All leads of a bench robot plug in at the back of its hollow base, on one removable plate that must stand the tug of plugs, earth itself and let motor heat out without admitting a finger. With the power socket's centre as datum, the base's window is 72 mm wide and runs from y −24 to 85, with M3 threads around it at x ±40.5, y −24, 34 and 86; the power socket stands on four M3 standoffs on a 42 mm circle, a 25-pole D-sub sits at y 75 with screws 47 mm apart, and a 16 mm round socket at y 53. A protective cap takes three M3 screws at radius 37 (±38° and 180°), and an inside shelf two at x ±12, y 36; we build 2,000 robots a year.

This is a flat part with many openings and threads, so it is laser-cut from DC01 sheet, then drilled and tapped in a jig. Zinc plating protects it and still conducts to the earth screw.

It is 4 mm thick because the cap, shelf, D-sub and earth screws thread straight into it: M3 gets at least seven turns, with no loose nuts behind. At 90 × 127 mm it laps the window by over 8 mm all round, which takes the six fixing screws.

Standoffs press into 4.2 mm holes, and a 28 mm hole behind the power socket passes its wires. Four slots beside the upper sockets, two 38 mm long and two 22, vent the base. They are 4 mm wide, too narrow for a finger. An M4 thread in the lower corner takes the earth lug.

The part in CadQuery (millimetres):

```python
"""Connector plate."""

import math
import cadquery as cq


def polar(r, angle, x=0.0):
    return x + r * math.cos(math.radians(angle)), r * math.sin(math.radians(angle))


def circle_of(d, count, start=0.0, x=0.0):
    return [polar(d / 2, start + k * 360 / count, x) for k in range(count)]


CLEAR = {3: 3.4, 4: 4.5, 5: 5.5, 6: 6.6}
PANEL_HALF = 45
PANEL_LOW = -33
PANEL_HIGH = 94
PANEL_THICK = 4
PANEL_SCREWS = [(x, y) for x in (-40.5, 40.5) for y in (-24, 34, 86)]
OUTLET_SCREWS = [polar(37, a) for a in (38, 180, -38)]
POWER_WAY = 28
POWER_STANDOFFS = circle_of(42, 4, 45)
DSUB_AT, DSUB_CUT, DSUB_SCREW_X, PANEL_TOOL_AT = (0, 75), (42, 11.5), 23.5, (0, 53)  # D-sub 25 for the encoders, round socket for the tool
DSUB_SCREWS = [(s * DSUB_SCREW_X, DSUB_AT[1]) for s in (1, -1)]
VENTS, VENT_WIDE = [((s * x, y), length) for s in (1, -1) for x, y, length in ((32, 63, 38), (21, 55, 22))], 4  # middle and length of the slots
EARTH_SCREW = [(-30, -19)]
SHELF_Y = 27
SHELF_SCREWS = [(s * 12, SHELF_Y + 9) for s in (1, -1)]
STANDOFF_D = {3: 4.2, 4: 7.1}
TOOL_SOCKET_THREAD = 16


def oblong(x0, x1, y0, y1, corner):
    return (
        cq.Workplane("XY")
        .center((x0 + x1) / 2, (y0 + y1) / 2)
        .rect(x1 - x0, y1 - y0)
        .extrude(PANEL_THICK)
        .edges("|Z")
        .fillet(corner)
    )


# D-sub 25, mounted from the front
dsub_opening = (
    cq.Workplane("XY")
    .center(*DSUB_AT)
    .rect(*DSUB_CUT)
    .extrude(PANEL_THICK)
    .edges("|Z")
    .fillet(2)
)

plate = (
    oblong(-PANEL_HALF, PANEL_HALF, PANEL_LOW, PANEL_HIGH, 4)
    .cut(dsub_opening)
    .faces(">Z")
    .workplane(origin=(0, 0, PANEL_THICK))
    .pushPoints([(0, 0)])
    .hole(POWER_WAY)
    .pushPoints(POWER_STANDOFFS)
    .hole(STANDOFF_D[3])
    .pushPoints([PANEL_TOOL_AT])
    .hole(TOOL_SOCKET_THREAD + 0.4)
)

for middle, length in VENTS:
    plate = plate.pushPoints([middle]).slot2D(length, VENT_WIDE, 90).cutThruAll()

result = (
    plate
    .pushPoints(PANEL_SCREWS)
    .hole(CLEAR[3])
    .pushPoints(OUTLET_SCREWS + SHELF_SCREWS + DSUB_SCREWS)
    .hole(3)
    .pushPoints(EARTH_SCREW)
    .hole(4)
)
```
